The fan of a twin-tower cooler has no support from below: this part alone must hold it, and lift it out for service. It must also stop air from escaping over the fan.

Datum z = 0 is the top of two nuts with 15 mm flanges, at x = 0, y = ±33, each taking an M5 screw from above. The fins lie 0.8 mm lower and span y = 20 to 60 on each side, x = ±60.

The fan is 120 mm wide and 30 mm thick, centred on y = 0, with its top at z = 2.5. Its upper holes are at x = ±52.5, z = -5, and take 5 mm screws from both faces. Its upper corners are open between the two flanges, from y = -10.5 to 10.5. Screw heads are 2.4 mm high.

Sixteen 6 mm pipe tips rise to z = 4.5 at most, at x = ±9, y = ±45.5 and x = ±20.5, ±32, ±43.5, y = ±39.3. The case cover is at z = 9.5. The fan turns at up to 50 rev/s and must not resonate. Annual quantity 20,000.

Stiffness decides the material. With the fan hanging on it, I estimate the first mode of a 1 mm steel plate at 93 Hz, still to be tested. The same plate in aluminium would come to about 54 Hz, close to the rotor's 50.

One stamping in DC01 does everything. A bridge raised by 3.5 mm spans the fan, 1 mm clear of its top, and closes the air gap. Steps lead down to a cover on each tower, which the M5 screws clamp to the nuts. The bridge's top is level with the highest pipe tips, so it adds no height. The tips pass through 7 mm holes.

Four tabs, 12.2 mm wide, fold down over the fan's faces with 0.1 mm of play, which the screws close. With their screw heads they reach y = ±18.5, clear of the fins. Slits 1.3 mm wide part the tabs from the steps, so that each can bend on its own. The bridge also has two M3 holes in drawn collars, which reach down to z = 2.4, 0.1 mm below the fan's top, and stand in its open corners.

CAD program (CadQuery, mm):

```python
"""Top plate. One sheet: a bridge over the fan, stepped down to a cover on each tower, and four tabs that carry the fan."""

from math import radians, sin, tan
import cadquery as cq

width, depth, height = 120, 120, 145
row_y = 39.3
pipes = [(9, 45.5, 18, 15, 3.3), (20.5, row_y, 24, 18, 3.3), (32, row_y, 27.5, 18, 3.5), (43.5, row_y, 29, 18, 1.8)]
legs = [(s * x, y) for x, y, *_ in pipes for s in (-1, 1)]
sheet_t, sheet_r = 1, 1
step_h, step_angle = 3.5, 75
cover_x, slit_w = 46.5, 1.3
tab_h, tab_r = 14.5, 5.5
tab_hole_d, tab_gap = 5.5, 0.1  # the fan slips in by this gap, which its screws then shut; drawn open
tip_hole_d = 7
bridge_hole_x = 50
screw_y = 33
bridge_thread, collar_h = 3, 1.1  # M3 in drawn collars
screw_hole_d = 5.5
side = width / 2
front = depth / 2
nose_y = 58
notch_y = 48
nose = [(8, nose_y, 8), (13, front, 8), (19.5, front, 0.5), (16.5, notch_y, 3)]
wing = [(34.5, notch_y, 3), (38, front, 1), (46.5, front, 0.5), (47.5, 57.5, 0.5), (52.5, front, 1),
        (side, front, 0.5), (side, 46.5, 0.5), (55, 49.5, 0.5), (61.1, row_y, 7)]
cover_half = nose + wing + [(56, 31.5, 2), (cover_x, 24.5, 5)]
cover_z = height - step_h - sheet_t
fan_w = 120
fan_t = 30
fan_z = height - sheet_t - sheet_r - fan_w / 2
fan_hole_x = 52.5
tab_y = fan_t / 2 + tab_gap
bridge_y = tab_y - sheet_r  # where the bends begin
tab_w = side - cover_x - slit_w
tab_hole_z = fan_z + fan_hole_x - cover_z
slit_end = [(x, bridge_y - slit_w, 0.6) for x in (cover_x, cover_x + slit_w)]


def whole(half):
    """A half outline and its mirror image."""
    return half + [(-x, y, r) for x, y, r in reversed(half)]


def rounded(workplane, corners):
    """A polygon of (x, y, corner radius)."""
    points = [cq.Vector(x, y) for x, y, _ in corners]
    bends = []
    for i, (*_, r) in enumerate(corners):
        p = points[i]
        back = (points[i - 1] - p).normalized()
        ahead = (points[(i + 1) % len(points)] - p).normalized()
        half_angle = back.getAngle(ahead) / 2
        trim = r / tan(half_angle)
        middle = p + (back + ahead).normalized() * (r / sin(half_angle) - r)
        bends.append((r, p + back * trim, middle, p + ahead * trim))

    last = bends[-1][3]
    shape = workplane.moveTo(last.x, last.y)
    for r, start, middle, end in bends:
        shape = shape.lineTo(start.x, start.y)
        if r:
            shape = shape.threePointArc((middle.x, middle.y), (end.x, end.y))
    return shape.close()


top, outer_r = step_h + sheet_t, sheet_r + sheet_t
lead, run = tan(radians(step_angle / 2)), step_h / tan(radians(step_angle))
upper = [(bridge_y + outer_r * lead, top, outer_r), (bridge_y + outer_r * lead + run, sheet_t, sheet_r), (front, sheet_t, 0)]
lower = [(bridge_y + sheet_r * lead, step_h, sheet_r), (bridge_y + sheet_r * lead + run, 0, outer_r), (front, 0, 0)]
tab_outer = [(tab_y + sheet_t, top, outer_r), (tab_y + sheet_t, top - tab_h, 0)]
tab_inner = [(tab_y, step_h, sheet_r), (tab_y, top - tab_h, 0)]
tabs = (
    rounded(cq.Workplane("YZ", origin=(side - tab_w, 0, 0)), whole(tab_outer + tab_inner[::-1]))
    .extrude(tab_w)
    .edges("|Y").edges("<Z").fillet(tab_r)
    .cut(cq.Workplane("XZ").moveTo(fan_hole_x, tab_hole_z).circle(tab_hole_d / 2).extrude(front, both=True))
    .mirror("YZ", union=True)
)
cover = (
    rounded(
        cq.Workplane("XY"),
        whole(cover_half + slit_end + [(side - tab_w, bridge_y, 0), (side, bridge_y, 0), (side, 0, 0)]),
    )
    .pushPoints(legs).circle(tip_hole_d / 2)
    .pushPoints([(0, screw_y)]).circle(screw_hole_d / 2)
    .extrude(top)
    .mirror("XZ", union=True)
)
bridge_holes = cq.Workplane("XY", origin=(0, 0, step_h)).pushPoints([(-bridge_hole_x, 0), (bridge_hole_x, 0)])
collars = bridge_holes.circle((bridge_thread + sheet_t) / 2).extrude(-collar_h)
threads = (
    cq.Workplane("XY", origin=(0, 0, step_h))
    .pushPoints([(-bridge_hole_x, 0), (bridge_hole_x, 0)])
    .circle(bridge_thread / 2)
    .extrude(top, both=True)
)
part = (
    rounded(cq.Workplane("YZ"), whole(upper + lower[::-1]))
    .extrude(side, both=True)
    .intersect(cover)
    .union(tabs)
    .union(collars)
    .cut(threads)
)

result = part
```
